A 12 x 10 mm motor is joined to its gearbox by this part, which also sets the distance from the motor's axis to the first gear pin. From that axis, with x along the 12 mm side, it meets a 3.97 mm nose on the motor, two M1.4 countersunk screws with 2.5 mm heads at x = ±3.8, two 3 mm posts with 1.77 mm tails at (3.6, 2.95) and (-3.6, -2.95), and a 0.685 mm pin at (-3, 2). A gear wheel turns 0.35 mm in front of it, over the screw at x = -3.8, the motor lies flat against its back, and up to 50 N passes through along the axis when a hub is pushed on; output is 1,000,000 a year.

Everything here is a hole in one plane, so it is a flat stamping: brass C260, 0.8 mm thick, 11.9 x 9.9 mm, just under the motor's width and height.

The 4.0 mm nose bore and the 0.7 mm pin bore are reamed in one jig, because the distance between them sets how the first gears mesh. The screw holes only need clearance.

Countersinks on the front take the screw heads. With their 0.15 mm rims standing proud, 0.2 mm is left below the wheel. On the back, the post holes open from 1.8 to 2.8 mm, so the tails can be spread flush and the motor still seats flat. These cones are 0.5 mm deep and leave 0.3 mm of straight hole.

The hole pattern looks nearly symmetrical, so a notch of 0.5 mm radius in one long edge shows which way round the plate goes. The outer edges are rounded by 0.12 mm on both faces.

The model, in build123d:

```python
"""Rear plate."""

from build123d import *

PLATE_W, PLATE_H, PLATE_T, PLATE_R, PLATE_EDGE_R = 11.9, 9.9, 0.8, 0.8, 0.12
MARK_R = 0.5  # notch that tells the rear plate's way round
POST_X = 3.6
POST_Y = 2.95
POSTS = [(POST_X, POST_Y), (-POST_X, -POST_Y)]
RIVET_D, RIVET_HEAD_D = 1.8, 2.8
SCREW_HEAD_D = 2.5
SCREW_CLEAR_D = 1.5
MOTOR_SCREW_X = 3.8
MOTOR_SCREWS = [(MOTOR_SCREW_X, 0), (-MOTOR_SCREW_X, 0)]
PIN_X, PIN_Y = 3.0, 2.0
UPPER_PIN = (-PIN_X, PIN_Y)
PIN_BORE = 0.7  # slip fit on the 0.685 gear pin
NOSE_D = 4.0


def plate_outline():
    with BuildSketch() as outline:
        RectangleRounded(PLATE_W, PLATE_H, PLATE_R)
    return outline.sketch


def rear_outline():
    with BuildSketch() as outline:
        add(plate_outline())
        with Locations((0, -PLATE_H / 2)):
            Circle(MARK_R, mode=Mode.SUBTRACT)
    return outline.sketch


def plate_blank(outline):
    """Its edges are rounded by the die and the tumbler."""
    with BuildPart() as blank:
        extrude(outline, amount=PLATE_T)
        fillet(blank.faces().filter_by(Plane.XY).edges(), PLATE_EDGE_R)
    return blank.part


with BuildPart() as plate:
    add(plate_blank(rear_outline()))
    Hole(NOSE_D / 2)
    with Locations(UPPER_PIN):
        Hole(PIN_BORE / 2)
    with Locations(Plane.XY.offset(PLATE_T)), Locations(*MOTOR_SCREWS):
        CounterSinkHole(SCREW_CLEAR_D / 2, SCREW_HEAD_D / 2, counter_sink_angle=90)
    with Locations(*[Location((x, y, 0), (180, 0, 0)) for x, y in POSTS]):
        CounterSinkHole(RIVET_D / 2, RIVET_HEAD_D / 2, counter_sink_angle=90)

result = plate.part
```
